Between a pool robot's handle and the 8 mm stainless shaft on which it swings through 90°, a bearing is needed that also keeps the handle in its place along the shaft. Measured outward from the face of the hood's lug, the handle's eye lies from 10 to 21 mm, with an 11.4 mm bore that narrows outward by 0.6° a side, and a plate of the base follows at 25 mm. On one side, a torsion spring with 15.2 mm inside diameter sits between 0.6 and 9.4 mm and needs support from within; the load is 200 N at worst, in sandy pool water, and two per robot make 60,000 a year.

Acetal runs on stainless steel without grease and doesn't corrode. The sleeve is 11.48 mm across at the eye's mouth, 0.08 mm over the bore, and tapers with it, so it presses in and stays. Spread over the eye's 11 mm, 200 N would give 200 / (8 x 11) = 2.3 MPa on the shaft. But the bore tapers, so at first the shaft bears only near the narrow outer end, just beyond the eye. If 2 mm carry there, the average is 200 / (8 x 2) = 12.5 MPa, still far below the 60 MPa or so at which acetal yields.

Toward the lug a shoulder 14 mm across fills the space in front of the eye. It carries the spring's coil with 0.6 mm of room all round, and keeps the handle off the hood. The other end passes through the eye and stops 0.6 mm short of the base's plate. So the two bushes alone set the handle's place, with 0.3 mm of play either way against the hood's lugs.

The bore narrows from 8.7 to 8.2 mm, which is the draft of its core pin and leaves room for grit. One shape serves both sides.

The part in CadQuery (millimetres):

```python
"""Hinge bush, drawn about the shaft's axis. x runs outward from the robot's middle plane; the face of the hood's lug is at x = 116."""

import math
import cadquery as cq

DRAFT = 0.6
HINGE_D = 8
LUG_X = (96, 116)
HANDLE_EYE_X = (126, 137)
KNUCKLE_X = (141, 161)
EYE_D = 11.4


def peg(d, span, draft=DRAFT):
    """A round pin that narrows by its draft from the first height to the second."""
    length = abs(span[1] - span[0])
    foot = cq.Vector(span[0], 0, 0)
    direction = cq.Vector(1 if span[1] > span[0] else -1, 0, 0)
    tip_r = d / 2 - length * math.tan(math.radians(draft))
    return cq.Workplane(obj=cq.Solid.makeCone(d / 2, tip_r, length, foot, direction))


(x0, x1), shoulder = (LUG_X[1] + 0.3, KNUCKLE_X[0] - 0.6), HANDLE_EYE_X[0]
result = (
    peg(14, (shoulder, x0), 1)
    .union(peg(EYE_D + 0.08, (shoulder, x1)))
    .faces(">X")
    .edges()
    .chamfer(0.4)
    .cut(peg(HINGE_D + 0.68, (x0, x1)))
)
```
